- Clamps the fixed axle of a wheel-hub motor into its carrier from below, and keeps the axle from turning.
- Axle: 15 mm diameter, with a flat that leaves 13.4 mm. The flat faces down and stands 0.5 mm proud of the carrier's face.
- Datum: the middle of the flat. The carrier has M5 threads at ±8 mm along the axle and ±15 mm across it.
- Torque: 13 N m at peak, either way. The robot's weight presses the axle up into the carrier, away from this part.
- Room: 32 mm along the axle, 46 mm across, 25 mm down, screw heads included.
- Indoors, near wet floors. 300 a year.

The flat is 9.3 mm wide, so torque tries to lift one of its edges at a lever of 4.6 mm: 13 N m / 0.0046 m = 2.8 kN. Four M5 screws at 4 kN each hold that with plenty in hand.

Those screws also bend the cap over the flat. Two of them pull 8 kN at 15 mm from the middle, 10.4 mm outside the flat's edge, which is 83 N m. A section 30 × 10 mm sees 166 MPa. At 6 mm thick it would be 460, far past what mild steel stands, so the cap is 10 mm.

The 0.5 mm gap to the carrier has to stay open, or the screws would clamp the two faces and not the axle. A plain flat top does that without any machining. So the cap is a 30 × 44 mm piece sawn from bright flat bar, with four 5.5 mm holes drilled in a jig, then zinc plated.

The part in FreeCAD (millimetres):

```python
"""Axle cap. Its origin is in the middle of its underside, 10 mm below the axle's flat; x runs along the axle."""

import FreeCAD as App
import Part
from FreeCAD import Vector

SIDES = (1, -1)  # right, left
CLEAR = {3: 3.4, 4: 4.5, 5: 5.5, 6: 6.6}  # clearance holes, ISO 273


def grid(x, y, centre=(0, 0)):
    """The four corners at +-x, +-y about a centre."""
    return [(centre[0] + i * x, centre[1] + j * y) for i in SIDES for j in SIDES]


CAP_W = 30
CAP_L = 44
CAP_T = 10
CAP_HOLES = grid(8, 15)

cap = Part.makeBox(CAP_W, CAP_L, CAP_T, Vector(-CAP_W / 2, -CAP_L / 2, 0))
for x, y in CAP_HOLES:
    cap = cap.cut(Part.makeCylinder(CLEAR[5] / 2, CAP_T + 2, Vector(x, y, -1)))

result = cap
Part.show(result)
```
